- Carries the motor's rotor and drives the reducer in a powered hip or knee.
- Heights are from the underside of the lower bearing.
- Ball bearings 10 × 19 × 5, inner rings 12.9 mm outside: at 0 to 5 and 42 to 47.
- Reducer input: bore 16, from 14.7 to 21, with four 3.4 mm holes on a 24 mm circle, screwed from below.
- Magnet ring: bore 33, outside 41.8, from 24.5 to 38.5, bonded.
- Brake disc: bore 10 with a flat 4.3 mm from the axis, from 49.5 to 54.
- A 4 mm sensor tube in the middle turns only with the joint, steadied at the top by a bush 5.5 mm outside and 4 mm long.
- 1.7 N m peak, 1 N m at the brake, 2,000 rpm, about 100 N thrust.
- 400 a year.

Everything here must run true to one axis, so I make it in one piece on the lathe. I use 420 stainless, which needs no plating on the 10 mm bearing seats.

A 37 mm flange in the middle does two jobs. The reducer's input bears on its underside, centred on a 16 mm pilot, and the magnet ring rests on its top, on a seat with 0.04 mm for the adhesive. Motor torque thus passes from ring to reducer through the thick middle. Four M3 threads, 9 mm deep, carry about 35 N each.

The shoulders beside the bearings are 12 mm, so they touch only the inner rings. A 5.5 mm bore clears the sensor tube and takes its bush. The brake's 1 N m passes through the thin upper end at less than 10 MPa. A milled flat there drives the disc.

The model, in CadQuery:

```python
"""Rotor shaft; the underside of the lower bearing is at z = 20, so each z here is 20 more than the height in the brief."""

import cadquery as cq

SPLINE_TOP = 41
WAVE_BORE = 16
WAVE_SCREWS = [(12, 0), (0, 12), (-12, 0), (0, -12)]
ROTOR_BORE = 33
ROTOR_Z = 44.5
JOURNAL_D = 10
JOURNAL_W = 5
JOURNAL_Z = (20, 62)
SHAFT_FLAT = 4.3
SHAFT_TOP = 74
SHAFT_BORE = 5.5

low, high = JOURNAL_Z
journal, pilot, seat = JOURNAL_D / 2, WAVE_BORE / 2 - 0.01, ROTOR_BORE / 2 - 0.02

# Half a section (radius, z), to be revolved about z.
profile = [
    (SHAFT_BORE / 2, low),
    (journal - 0.4, low),
    (journal, low + 0.4),
    (journal, low + JOURNAL_W),
    (6, low + JOURNAL_W),
    (6, 37),
    (pilot - 0.4, 37),
    (pilot, 37.4),
    (pilot, SPLINE_TOP),
    (18.5, SPLINE_TOP),
    (18.5, ROTOR_Z),
    (seat, ROTOR_Z),
    (seat, 56),
    (seat - 0.5, 56.5),
    (6, 56.5),
    (6, high),
    (journal, high),
    (journal, SHAFT_TOP - 0.3),
    (journal - 0.3, SHAFT_TOP),
    (SHAFT_BORE / 2, SHAFT_TOP),
]
shaft = cq.Workplane("XZ").polyline(profile).close().revolve(360, (0, 0), (0, 1))

# drives the brake's disc
flat_z = high + JOURNAL_W + 2
flat = (
    cq.Workplane("XY", origin=(SHAFT_FLAT, 0, flat_z))
    .box(JOURNAL_D - SHAFT_FLAT, JOURNAL_D, SHAFT_TOP - flat_z, centered=(False, True, False))
)

screw_holes = (
    cq.Workplane("XY", origin=(0, 0, SPLINE_TOP))
    .pushPoints(WAVE_SCREWS)
    .circle(3 / 2)
    .extrude(9)
)

result = shaft.cut(flat).cut(screw_holes)
```
